- Upper contact of a 100 A drop-out fuse. It must catch the fuse's prong on closing, hold it, and release it to a pull.
- Positions are from the pivot of the sprung arm that carries it, measured along the arm.
- Arm: an upright pocket from 113 to 128 mm out, 10.6 mm wide. One M6 bolt crosses it 120.5 mm out and 3 mm above the pivot, in a slot that allows 2 mm of setting up or down.
- A backing screw in the arm presses down from above at 136.5 mm out, 28 mm below the pivot.
- Prong: a 7 mm round bar, 14 mm wide, seated 137 mm out and 36 mm below. It arrives from the outer end, up to 9 mm off to one side.
- Contact force up to 175 N; repeated closing blows.
- Outdoors, greased. 20,000 a year.

The prong slides in under force and then has to pass 100 A, so the metal must be both hard and a good conductor. CuCr1Zr hardens by ageing and keeps most of copper's conductivity. I forge the L-shape with 3° draft and mill only the faces the prong touches.

From the outer end, a shallow ramp lifts the arm as the prong comes in. Behind it a barb hangs 4.4 mm below the notch's roof and keeps the prong from sliding out. Its inner face slopes at 40°, so a firm pull cams the prong out again. An upright wall ends the closing stroke.

The foot is 18 mm wide. With the prong 9 mm off centre, they still overlap by 7 mm.

The roof is the thinnest place, about 3.2 × 18 = 58 mm², or 1.7 A/mm². The backing screw stands 0.5 mm from the prong's centre, so the push goes straight into it and doesn't bend the roof or slip the post in its slot.

The model, in OpenSCAD:

```openscad
// Contact.

$fn = 96;

TIP_BOLT = [120.5, 3];
TIP_BOLT_D = 6;
POST_T = 10;
CONTACT_W = 18;
CONTACT_TOP = -28;
FORGE_DRAFT = 3;
// corners are [x, z] or [x, z, radius], counterclockwise for the drafted outlines
POST = [[113.2, 14, 1.5], [113.2, -7, 10], [118, -31, 1.5], [134, -31], [134, -28.5], [129.5, -28.5, 2.5], [127.8, -7, 10], [127.8, 14, 1.5]];
FOOT = [[118, CONTACT_TOP, 1], [118, -33.5, 1.5], [126, -40.5, 1.5], [134, -40.5, 1.8], [134, -31.2, 2], [141.5, -37.5, 3], [164, -34, 1.5], [164, CONTACT_TOP - 1, 1.5], [145, CONTACT_TOP, 20]];
NOTCH = [[132.5, -43], [132.5, -28, 3], [142, -36, 2], [167, -32]];  // stop wall, barb and ramp, milled, silvered and greased
eps = 0.01;

function unit(v) = v / norm(v);

// The points of an outline through corners, with its rounded corners, moved inwards by inset.
function profile(corners, inset = 0) =
    let (n = len(corners), p = [for (c = corners) [c[0], c[1]]])
    [for (i = [0 : n - 1])
        let (
            r = len(corners[i]) == 3 ? corners[i][2] : 0,
            a = unit(p[i] - p[(i + n - 1) % n]),
            b = unit(p[(i + 1) % n] - p[i]),
            turn = atan2(a[0] * b[1] - a[1] * b[0], a * b),
            bend = sign(turn) * r,  // negative in an inner corner
            mitre = [a[1] + b[1], -a[0] - b[0]] / (1 + a * b),
            start = atan2(-a[0], a[1]),
            steps = ceil(abs(turn) * $fn / 360) + 1
        )
        each r == 0
            ? [p[i] - inset * mitre]
            : [for (k = [0 : steps])
                let (t = start + turn * k / steps)
                p[i] - bend * mitre + (bend - inset) * [cos(t), sin(t)]]
    ];

// Extrudes a side profile evenly about the middle plane.
module across(corners, width) {
    rotate([90, 0, 0])
        linear_extrude(height = width, center = true)
            polygon(profile(corners));
}

// Extrudes an outline to both sides of the parting, with draft.
module drafted(corners, width, draft) {
    middle = profile(corners);
    end = profile(corners, width / 2 * tan(draft));
    n = len(middle);
    rotate([90, 0, 0])
        polyhedron(
            points = concat(
                [for (p = end) [p[0], p[1], -width / 2]],
                [for (p = middle) [p[0], p[1], 0]],
                [for (p = end) [p[0], p[1], width / 2]]
            ),
            faces = concat(
                [[for (i = [0 : n - 1]) i]],
                [for (level = [0, n], i = [0 : n - 1])
                    let (j = (i + 1) % n)
                    each [
                        [level + i, level + n + i, level + n + j],
                        [level + i, level + n + j, level + j]
                    ]],
                [[for (i = [n - 1 : -1 : 0]) 2 * n + i]]
            )
        );
}

module contact(forged = false) {
    difference() {
        union() {
            drafted(POST, POST_T, FORGE_DRAFT);
            drafted(FOOT, CONTACT_W, FORGE_DRAFT);
        }
        if (!forged) {
            across(concat(NOTCH, [[NOTCH[3][0], NOTCH[0][1]]]), CONTACT_W + 2);
            // tapped through for the tip bolt
            translate([TIP_BOLT[0], 0, TIP_BOLT[1]])
                rotate([90, 0, 0])
                    cylinder(d = TIP_BOLT_D, h = POST_T + 2 * eps, center = true);
        }
    }
}

contact();
```
